- One tooth's winding in a three-phase servo motor; four in series make a phase.
- Tooth along +X, 9 mm wide with a 0.25 mm liner; stack from z = 0 (rear) to 150.
- End formers: 3 mm plates with half-round saddles of 4.5 mm radius. Measured along the tooth, wire may lie between 34.1 and 46 mm from the axis.
- Neighbouring coils stand 30° away, and a 3 mm winding needle must pass between.
- Both ends are soldered into a board lying from z = -17 to -18.6. Heads must stay below it.
- Eight poles of 2.2 mWb. At 2,000 rpm the drive gives 210 V between lines; 11 N m within 10 A, 35 N m within 30 A.
- Up to 150 °C.
- 4,800 a year.

24 turns settle voltage and current together. They generate about 174 V between lines at 2,000 rpm and give 1.33 N m/A hot, so 11 N m takes 8.3 A and 35 N m about 27 A. With 28 turns the motor would generate 203 V, too near 210. With 20 it would need 32 A at peak.

The wire is 1.2 mm enamelled copper, 1.26 mm over the enamel, needle wound in place. Layers of 9, 7, 6 and 2 turns lie in each other's grooves and follow the wedge-shaped slot, which leaves a 4 mm lane for the needle. A phase uses about 34 m of wire: 34 × 0.0172 / 1.13 = 0.52 Ω.

The layers cross at the rear head only, so that head is taller, yet stays under the board. Both tails run to z = -19.8, which puts 1.2 mm through the board for solder.

The part in CadQuery (millimetres):

```python
"""Coil. One wire wound round a tooth on +X; z = 0 is the stack's rear end, past which both tails run."""

from math import radians, sin
import cadquery as cq

SHEET_T = 0.5
SHEETS = 300
STACK_L = SHEETS * SHEET_T
INSULATOR_T = 3
INSULATOR_H = 17
ENAMEL_D = 1.26
WIRE_PITCH = 1.3
LAYER_PITCH = WIRE_PITCH * sin(radians(60))  # each layer lies in the grooves of the one beneath it
FIRST_STRAND = (34.8, 5.4)  # along the tooth, across it
LAYERS = (range(9), range(7, 0, -1), range(3, 9), (7, 6))
HEAD_BULGE, HEAD_CLIMBS = 1.2, (1, 2.4, 3.3)  # the layers cross at the rear head: the lift of each, and of the turn that climbs to it
BOARD_T = 1.6
TAIL_L = INSULATOR_H + BOARD_T + 1.2


def strand(layer, place, side):
    """Where the wire lies in the slot on one side of a tooth on +X."""
    along, across = FIRST_STRAND
    return along + (place + layer % 2 / 2) * WIRE_PITCH, side * (across + layer * LAYER_PITCH)


def head_rise(k):
    """How far from the stack the wire begins its k-th bend; the even ones are at the front."""
    here, there = WINDING[k][0], WINDING[k + 1][0]
    return INSULATOR_T + k % 2 * (HEAD_CLIMBS[here] if there > here else here * HEAD_BULGE)


WINDING = [(layer, place, side) for layer, places in enumerate(LAYERS) for place in places for side in (1, -1)]
STRANDS = [strand(*lay) for lay in WINDING]
CROSSINGS = list(zip(STRANDS, STRANDS[1:]))
RISES = [head_rise(k) for k in range(len(CROSSINGS))]

path = []
z = -TAIL_L
for k, (here, there) in enumerate(CROSSINGS):
    start, z = z, -RISES[k] if k % 2 else STACK_L + RISES[k]
    path.append(cq.Edge.makeLine(cq.Vector(*here, start), cq.Vector(*here, z)))
    path.append(cq.Edge.makeTangentArc(cq.Vector(*here, z), cq.Vector(0, 0, (-1) ** k), cq.Vector(*there, z)))
path.append(cq.Edge.makeLine(cq.Vector(*STRANDS[-1], z), cq.Vector(*STRANDS[-1], -TAIL_L)))

coil = (
    cq.Workplane("XY")
    .workplane(offset=-TAIL_L)
    .moveTo(*STRANDS[0])
    .circle(ENAMEL_D / 2)
    .sweep(cq.Wire.assembleEdges(path), transition="transformed")
)

result = coil
```
